- Main deck of a six-wheeled outdoor rover; one a year, dry use.
- Datum: centre of the front support; x sideways, y rearward, mm.
- Rests on M4 screws at (±54,0), (±68,0), (±8,230), (±8,254).
- Carries on top, all M3:
  - drive board (±50,-64), (±60,-12);
  - computer (±46.5,12), (±46.5,76);
  - supply board (±57.5,152.5), (±57.5,217.5);
  - upper-deck pillars (±66,-72), (±68,138), (±68,258);
  - light sensor heads (±36,-95.5), (±64,-95.5), (±59,61), (±59,89), (±24,235), (±52,235);
  - webcam foot (-4,-77), (8,-77), whose 9.5 mm screw head enters from below at (22,-77).
- Battery cages, M3 from below: (±36.8,-85.3), (±36.8,-25.7), (±69.3,-85.3), (±69.3,-25.7), (±26.8,172.2), (±26.8,221.8), (±50.3,172.2), (±50.3,221.8).
- Soft battery packs press on the underside: nothing may protrude there.
- Cables with small plugs pass in grommets (16 x 10 mm cut-out) at (±40,-16), (±62,24), (±40,122).
- Load: 100 N, spread, in bumps.
- Room: 200 mm wide.

Nearly everything here is a hole in the right place, so I make a flat, laser-cut sheet; the clinch and tapped holes are drilled afterwards. The material is 5052-H32 aluminium, 2 mm thick.

The outline is a plain rectangle, 150 x 394 mm, from y = -124 to 270, which takes in every fixing.

Between its supports the sheet bends under about 100 N x 242 mm / 8 = 3 N m. The weakest section crosses the two cable holes at y = 122, where 118 mm of width is left: 3,025 / 79 = 38 MPa, which is low for this alloy.

The packs below rule out loose nuts and screw heads. Boards and cages therefore get self-clinching standoffs and nuts in 4.2 mm holes, and pillars and webcam foot get flush studs in 3 mm holes. The sensor heads are light, so their M3 threads are cut in the sheet itself; 2 mm gives four turns.

A 10.5 mm hole lets the webcam's screw and its key in from below.

The model, in build123d:

```python
"""Lower deck."""

from build123d import *

M4_CLEAR = 4.5
CLINCH_HOLE = 4.2
PROFILE = 20
HALF = PROFILE / 2
BEAM_Z = 92
REAR_Y = 242
PIVOT_Z = BEAM_Z + PROFILE
FORK_SCREWS = [(a * 8, b * 12) for a in (1, -1) for b in (1, -1)]
BEARER_H = 15
BEARER_THROUGH = (54, 68)
DECK_Z = PIVOT_Z + HALF + BEARER_H
DECK_W, DECK_FRONT, DECK_REAR, DECK_T = 150, -124, 270, 2
DECK_R = 1
DECK_TOP = DECK_Z + DECK_T
PILLARS = [(s * x, y) for x, y in ((66, -72), (68, 138), (68, 258)) for s in (1, -1)]
GROMMET_HOLE = (16, 10)
STUD_HOLE = 3
GROMMETS = [(s * x, y) for x, y in ((40, -16), (62, 24), (40, 122)) for s in (1, -1)]  # cable ways
DRIVE_PACK, DRIVE_PACK_Y, LOGIC_PACK, LOGIC_PACK_Y = (143, 44, 31), -55.5, (105, 34, 22), 197
CAGE_END = 6
CAGE_WALL = 4
CAGE_FLOOR = 3
CAGE_FOOT = 14
CAGE_PLAY = 0.8
PAD_GAP = 4.5
HEAD_SCREW = (14, 13)
HEADS = [(50, -108.5, 0), (-50, -108.5, 0), (72, 75, 90), (-72, 75, -90), (38, 248, 180), (-38, 248, 180)]  # x, y, heading
FOOT_Y = -77
PEDESTAL_X = 22
FOOT_SCREWS = [(-4, FOOT_Y), (8, FOOT_Y)]
TRIPOD_SINK = 10.5
DRIVE_BOARD_Y = -38
DRIVE_HOLES = [(50, -26), (-50, -26), (60, 26), (-60, 26)]
SUPPLY_BOARD_Y = 185
SUPPLY_HOLES = [(a * 57.5, b * 32.5) for a in (1, -1) for b in (1, -1)]
COMPUTER_Y = 44
COMPUTER_HOLES = [(a * 46.5, b * 32) for a in (1, -1) for b in (1, -1)]


def head_place(x, y, heading):
    return Location((x, y, DECK_TOP), (0, 0, heading))


def cage_sizes(pack):
    """Half length, width and height of the cage round a battery, and where its braces meet the deck."""
    half, high = pack[0] / 2 + CAGE_PLAY + CAGE_END, pack[2] + PAD_GAP + CAGE_FLOOR
    return half, pack[1] + 2 * (CAGE_PLAY + CAGE_WALL), high, half - CAGE_FOOT - high + CAGE_FLOOR


def cage_screws(pack):
    half, wide, _, reach = cage_sizes(pack)
    return [(x, s * (wide / 2 + 3)) for x in (reach + 8, half - 9) for s in (1, -1)]


def cage_nuts():
    return [(s * x, y + v) for pack, y in ((DRIVE_PACK, DRIVE_PACK_Y), (LOGIC_PACK, LOGIC_PACK_Y)) for x, v in cage_screws(pack) for s in (1, -1)]


def shifted(points, y):
    return [(u, v + y) for u, v in points]


def deck_clear_holes():
    """Plain holes of the lower deck: x, y, diameter."""
    return [
        *[(s * x, 0, M4_CLEAR) for x in BEARER_THROUGH for s in (1, -1)],
        *[(x, y, M4_CLEAR) for x, y in shifted(FORK_SCREWS, REAR_Y)],
        (PEDESTAL_X, FOOT_Y, TRIPOD_SINK),
    ]


def deck_clinch_holes():
    """Holes of the lower deck for self-clinching standoffs and nuts."""
    return shifted(DRIVE_HOLES, DRIVE_BOARD_Y) + shifted(COMPUTER_HOLES, COMPUTER_Y) + shifted(SUPPLY_HOLES, SUPPLY_BOARD_Y) + cage_nuts()


def deck_stud_holes():
    """Holes for self-clinching studs, whose heads lie flush: nothing stands out over the batteries."""
    return PILLARS + FOOT_SCREWS


def deck_tapped_holes():
    """M3 holes of the lower deck, four turns deep, for the light sensor heads."""
    feet = [(head_place(*h) * Pos(s * HEAD_SCREW[0], HEAD_SCREW[1])).position for h in HEADS for s in (1, -1)]
    return [(round(p.X, 3), round(p.Y, 3)) for p in feet]


with BuildPart() as deck:
    with BuildSketch():
        with Locations((0, (DECK_FRONT + DECK_REAR) / 2)):
            RectangleRounded(DECK_W, DECK_REAR - DECK_FRONT, DECK_R)
        for x, y, d in deck_clear_holes():
            with Locations((x, y)):
                Circle(d / 2, mode=Mode.SUBTRACT)
        with Locations(*deck_clinch_holes()):
            Circle(CLINCH_HOLE / 2, mode=Mode.SUBTRACT)
        with Locations(*deck_stud_holes()):
            Circle(STUD_HOLE / 2, mode=Mode.SUBTRACT)
        with Locations(*deck_tapped_holes()):
            Circle(1.5, mode=Mode.SUBTRACT)
        with Locations(*GROMMETS):
            SlotOverall(*GROMMET_HOLE, mode=Mode.SUBTRACT)
    extrude(amount=DECK_T)

result = deck.part
```
